Two side pieces, one on each flank of a 35 x 40 mm aluminium box beam, hold a front and a rear folding leg between them under a sheet metal brake; positions are from the beam's underside at the middle of the stand, 262 mm behind the beam's front end. On each side a leg turns on an M10 bolt 61.2 mm out and 32 mm down, and an 8 mm pull pin locks it at 101.5 mm out and 83.8 mm down when it leans out by 30 degrees, or at 70.2 mm out and 97 mm down when it hangs upright; the spread leg's outer face, 26 mm outside the bolt, bears on an aluminium flat bar across both pieces, which runs from 12 to 104 mm below the bolt along the leg. At worst half of the 109 kg machine, 535 N, stands on one foot 500 mm out, shared by the two pieces, in all weathers; 8,000 pieces are needed a year.

Everything here lies in one plane, so a flat plate will do: 3 mm 6061, laser-cut with all its holes and welded to the beam.

The plate is a trapezoid 144 mm high, about 109 mm wide at the top and 275 mm at the bottom. Its sloping edges stand at 30 degrees, in line with the outer faces of the spread legs, so the stop bars are welded straight across the edges of both plates. The top laps the beam's flank by 32 mm.

At the beam's underside the plate is 146 mm wide. Half the foot's load bends it there with 267 x 500 / 10,660 mm³ = 12.5 MPa, which leaves a wide margin for metal softened by welding.

The bolt holes are 10.5 mm and the pin holes 8.2 mm. The bottom edge lies 15 mm below the lowest pin holes, so they keep about 11 mm of metal. The plate is symmetrical, so one shape serves both flanks.

The model, in CadQuery:

```python
"""Gusset. X runs along the beam from the middle of the stand, and Y up from the floor; the beam's underside lies at Y = 792."""

from math import cos, radians, sin, tan
import cadquery as cq

M5 = 5
M6 = 6
M8 = 8
M10 = 10
M16 = 16
CLEARANCE = {M5: 5.5, M6: 6.6, M8: 9, M10: 10.5, M16: 16.5}
FOOT_SPREAD, LEG_ANGLE = 500, 30
GUSSET_BOTTOM, GUSSET_TOP, GUSSET_THICK = 680, 824, 3
LEG_OUT = -17
LEG_PIVOT = (9, 862)
FOOT_RADIUS = 18
CATCH_AT, CATCH_HOLE = 797, 8.2
SIDES = (-1, 1)


def step(start, angle, along, aside=0):
    """The point that lies so far along a slanted line, and so far to its left."""
    c, s = cos(radians(angle)), sin(radians(angle))
    return start[0] + along * c - aside * s, start[1] + along * s + aside * c


def on_leg(inward, along):
    """(y, z) of a point of a front leg, from the middle of its foot."""
    return step((0, 0), -LEG_ANGLE, inward, along)


def on_stand(inward, along):
    """The same point, from the floor under the middle of the stand."""
    y, z = on_leg(inward, along)
    return y - FOOT_SPREAD, z + FOOT_RADIUS


FOLD_PIVOT = on_stand(*LEG_PIVOT)
STRAP_AT = (GUSSET_BOTTOM - on_stand(LEG_OUT, 0)[1]) / cos(radians(LEG_ANGLE))

CATCH_HOLES = [(side * y, z) for y, z in (on_stand(0, CATCH_AT), (FOLD_PIVOT[0] - LEG_PIVOT[0], FOLD_PIVOT[1] - LEG_PIVOT[1] + CATCH_AT)) for side in SIDES]


def gusset_outline():
    low = on_stand(LEG_OUT, STRAP_AT)[0]
    high = low + (GUSSET_TOP - GUSSET_BOTTOM) * tan(radians(LEG_ANGLE))
    return [(low, GUSSET_BOTTOM), (-low, GUSSET_BOTTOM), (-high, GUSSET_TOP), (high, GUSSET_TOP)]


gusset = (
    cq.Workplane("XY")
    .polyline(gusset_outline())
    .close()
    .extrude(GUSSET_THICK)
    .edges("|Z and <Y")
    .fillet(2)
    .edges("|Z and >Y")
    .fillet(5)
    .faces(">Z")
    .workplane(origin=(0, 0, 0))
    .pushPoints([FOLD_PIVOT, (-FOLD_PIVOT[0], FOLD_PIVOT[1])])
    .hole(CLEARANCE[M10])
    .pushPoints(CATCH_HOLES)
    .hole(CATCH_HOLE)
)

result = gusset
```
